If a robot's waist axis overruns, a rubber buffer on the turning shoulder strikes this post, which must use up the blow. About 105 J is left after the buffer's share. The force should stay below 10 kN to spare the gear and castings. A struck post is thrown away, but it must still come out of its seat.

Take the seat's mouth as zero. Below it is a Ø20 H7 blind bore, 40 deep, in cast aluminium, with an M5 cross thread for a set screw 28 down. Above it the casting is cut back to Ø24, with a wall 4 high, which rises to 16 only on the side toward the waist axis. The buffer is Ø25 and hits sideways with its centre 31 up. Parts sweep overhead at 52. Indoor air; 120 a year.

The post should fold at a known force, so I want a ductile steel with a clear yield point: S355, turned in one piece and zinc plated.

The struck length is Ø16. Bar over 16 mm thick yields at 345 MPa or more, so its plastic moment is at least 345 × 16³ / 6 = 236 N m, which over the 31 mm lever means 7.6 kN at first folding. With some hardening I expect about 9 kN, so 105 J takes roughly 12 mm of bend. This is to be tested. Stronger bar would break the 10 kN limit: at 400 MPa the same sum gives 10.4 kN. So the bar must be hot rolled, with a yield of at most 380 MPa on its certificate, which keeps the force to 9.9 kN.

The shank must not bend, or it would jam in the bore. At Ø20 it first yields at 345 × 785 mm³ = 271 N m and folds only at 460; 9 kN at 31 mm gives 279, so at most its skin yields. It fills the 40 mm seat with 0.04 mm play, and the set screw holds it.

The upper part is 44 high, so it covers the whole buffer and stays below the sweep. A 1.5 mm radius eases the step between the diameters.

CAD program (OpenSCAD, mm):

```openscad
// Stop post.

$fn = 96;

PLAY = 0.04;
STOP_POST = [16, 44];   // diameter, length
STOP_SHANK = [20, 40];
CHAMFER = 1;
FILLET = 1.5;

post_r = STOP_POST[0] / 2;
shank_r = (STOP_SHANK[0] - PLAY) / 2;

// Points of an arc about centre c, from angle a0 to a1.
function arc(c, r, a0, a1) =
    let (n = ceil($fn * abs(a1 - a0) / 360))
    [for (i = [0:n]) let (a = a0 + (a1 - a0) * i / n) c + r * [cos(a), sin(a)]];

// the shank stays straight, and comes out when the post has bent over it
module stop_post() {
    rotate_extrude()
        polygon(concat(
            [
                [0, STOP_POST[1]],
                [post_r - CHAMFER, STOP_POST[1]],
                [post_r, STOP_POST[1] - CHAMFER]
            ],
            arc([post_r + FILLET, FILLET], FILLET, 180, 270),
            [
                [shank_r, 0],
                [shank_r, -STOP_SHANK[1] + CHAMFER],
                [shank_r - CHAMFER, -STOP_SHANK[1]],
                [0, -STOP_SHANK[1]]
            ]
        ));
}

stop_post();
```
